Design the floor and outer side walls of a refrigerated benchtop centrifuge of about 89 kg, 800 a year. From the bench under the middle of the front (x right, y back, z up), it stands on four 15 mm rubber feet with M8 studs at x ±270, y 36 and 539, and holds panels 621 mm wide between its sides, whose outline runs upright to z 207, then at 45 degrees to a crowned top at z 355, and back to y 575. A 4 mm steel guard ring, 410 mm across, stands on the floor at x 88, y 362 and may have to catch 1.9 kJ; inside it the drive, which reaches 112 mm from the axis, must drop out on a 268 mm hatch with six M5 screws on a 250 mm circle, while electrics are screwed down from above with M3 and M4, and a mains switch needs 22 x 30 mm in the right side at y 175, z 46. Six M4 screws hold the panels from below, at x -230, -20 and 230, y 18 and 557, and four M6 screws with nuts hold the compressor, at x -277 and -167, y 185 and 375. A 10 mm tube, which guides a hex key to the lid lock, is welded into the right side at y 109.5, z 280. Water that drips from the cold lines, or through the slots of the deck above, must drain through the floor at four places: x -99, y 392; x -117, y 332; x 88, y 138; and x 289, y 485.

Floor and sides have to act as one frame, so I bend them from a single plate of S235, laser-cut flat. There is then no joint along the two lower corners, and the guard ring can be welded straight to the floor.

The plate is 4 mm thick, the same as the ring. An M5 thread gets five turns in it (4 / 0.8), so hatch and electrics screw into tapped holes and need no nuts on the far side. The feet carry only 89 x 9.81 / 4 = 218 N each on average; their studs pass through 9 mm holes.

The inner bend radius equals the thickness. The sides stand 622 mm apart, which leaves each panel 0.5 mm a side.

The floor opening is 232 mm across. That gives the drive at least 4 mm on its way out, and the hatch an 18 mm lap for its screws. The outer cut edges are broken by 0.3 mm, because hands meet them at the front and top. Powder coat protects the finished weldment.

CAD program (FreeCAD, mm):

```python
"""Tub. Base and both sides, bent from one plate."""

import math

import FreeCAD as App
import Part
from FreeCAD import Vector

WIDTH, DEPTH, HEIGHT = 630, 575, 355
FOOT_H = 15
PLATE = 4
BASE_Z, WALL_X = FOOT_H + PLATE, WIDTH / 2 - PLATE
EDGE_BREAK = 0.3  # brushed onto the cut edges of tub and panels; edge=0 gives them as the laser cuts them
CREASE_Z = 207
CROWN_FROM, CROWN_TO = 117, 255
FEET = [(x, y) for x in (-270, 270) for y in (36, DEPTH - 36)]
FLANGE_HOLE = 18
FLOOR_SCREWS = [(x, y) for y in (FLANGE_HOLE, DEPTH - FLANGE_HOLE) for x in (-230, -20, 230)]
SWITCH_YZ, SWITCH_CUT = (175, 46), (22, 30)
CX, CY = 88, 362
BOWL_R = 182
BOWL_T = 1
STRUT_X = WALL_X - 22
STRUT_FOOT = (485, 148)
STRIKE_Y = 138
STRIKE_END = 290
STRIKE_BAR = 6
LOCK_Y = 122
HOOK_R = 32
HOOK_Z = STRIKE_END + STRIKE_BAR - HOOK_R
CRANK_OFF = (32, 16)
CRANK_Z = HOOK_Z + CRANK_OFF[1]
GEARBOX_H = 25
RELEASE_YZ = (LOCK_Y - GEARBOX_H / 2, CRANK_Z)
HATCH_R = 116
HATCH_LAP = 18
HATCH_SCREWS = [((HATCH_R + HATCH_LAP / 2) * math.cos(math.radians(a)),
                 (HATCH_R + HATCH_LAP / 2) * math.sin(math.radians(a))) for a in range(0, 360, 60)]
PIPE_D = 8
PIPE_BEND = 18
COIL_R = BOWL_R + BOWL_T + PIPE_D / 2
COIL_Z = 207
COIL_PITCH = 22
COIL_TURNS = 4
COIL_LEAD = 12  # straight tube at each end of the coil, for the bender's clamp
COIL_END = PIPE_BEND + COIL_LEAD
COIL_INLET = (CX - COIL_R, CY + COIL_END)
COMPRESSOR = (-222, 280)
STUB_Y = CY - COIL_END
SUCTION = (COIL_INLET[0] - PIPE_BEND, STUB_Y, COIL_Z + COIL_TURNS * COIL_PITCH)  # where the line leaves the foam
COMPRESSOR_FEET = [(x, y) for x in (-55, 55) for y in (-95, 95)]
POWER_AT = (175, 85)
POWER_HOLES = [(x, y) for x in (-60, 60) for y in (-40, 40)]
INVERTER_AT, INVERTER_HOLES = (-70, 80), [(-66, -26), (66, 26)]
RESISTOR_AT, RESISTOR_HOLES = (-245, 85), [(-44, -12), (44, 12)]
EARTH_SCREWS = [(215, 535), (55, 35), (-230, 130), (22, 105), (268, 495), (-262, 140)]
DRAINS = [COIL_INLET, SUCTION[:2], (CX, STRIKE_Y), (STRUT_X, STRUT_FOOT[0])]  # in the floor, under both cold lines and the slots of the deck


def shifted(at, points):
    return [(at[0] + x, at[1] + y) for x, y in points]


def trough(x, z, r):
    """A block from -x to x that stands on z, with its two long lower edges rounded."""
    block = Part.makeBox(2 * x, DEPTH, HEIGHT, Vector(-x, 0, z))
    return block.makeFillet(r, [e for e in block.Edges if e.BoundBox.YLength > DEPTH - 1 and e.CenterOfMass.z < z + 1])


def silhouette():
    """The housing's side view, across its whole width."""
    nose = (CROWN_FROM, CREASE_Z + CROWN_FROM)
    outline = [nose, (0, CREASE_Z), (0, 0), (DEPTH, 0), (DEPTH, HEIGHT), (CROWN_TO, HEIGHT)]
    points = [Vector(-WIDTH, y, z) for y, z in outline]
    # the crown leaves the flat top tangentially and ends at the nose
    run, drop = CROWN_TO - nose[0], HEIGHT - nose[1]
    angle = 2 * math.atan2(drop, run)
    radius = run / math.sin(angle)
    middle = Vector(-WIDTH, CROWN_TO - radius * math.sin(angle / 2), HEIGHT - radius * (1 - math.cos(angle / 2)))
    crown = Part.Arc(points[-1], middle, points[0]).toShape()
    wire = Part.Wire(Part.makePolygon(points).Edges + [crown])
    return Part.Face(wire).extrude(Vector(2 * WIDTH, 0, 0))


def cut_edges(sheet, t):
    """Where the cut faces of a sheet t thick meet its two sides."""
    # all edges but those across the sheet and the bend lines, which run its full depth
    return [e for e in sheet.Edges if abs(e.Length - t) > 0.001 and abs(e.Length - DEPTH) > 0.001]


edge = EDGE_BREAK

tub = trough(WIDTH / 2, FOOT_H, 2 * PLATE).cut(trough(WALL_X, BASE_Z, PLATE))
tub = tub.common(silhouette()).removeSplitter()
if edge:
    tub = tub.makeChamfer(edge, cut_edges(tub, PLATE))

bolted = shifted(COMPRESSOR, COMPRESSOR_FEET)
tapped = {5: shifted((CX, CY), HATCH_SCREWS),
          4: shifted(INVERTER_AT, INVERTER_HOLES) + shifted(RESISTOR_AT, RESISTOR_HOLES) + EARTH_SCREWS,
          3: shifted(POWER_AT, POWER_HOLES)}
holes = []
for d, points in (*tapped.items(), (4.5, FLOOR_SCREWS), (6.6, bolted + DRAINS), (9, FEET), (2 * HATCH_R, [(CX, CY)])):
    holes += [Part.makeCylinder(d / 2, BASE_Z + 1, Vector(x, y, 0)) for x, y in points]

holes.append(Part.makeBox(PLATE + 2, SWITCH_CUT[0], SWITCH_CUT[1],
                          Vector(WALL_X - 1, SWITCH_YZ[0] - SWITCH_CUT[0] / 2, SWITCH_YZ[1] - SWITCH_CUT[1] / 2)))
holes.append(Part.makeCylinder(5.05, PLATE + 2, Vector(WALL_X - 1, *RELEASE_YZ), Vector(1, 0, 0)))

result = tub.cut(holes)
Part.show(result)
```
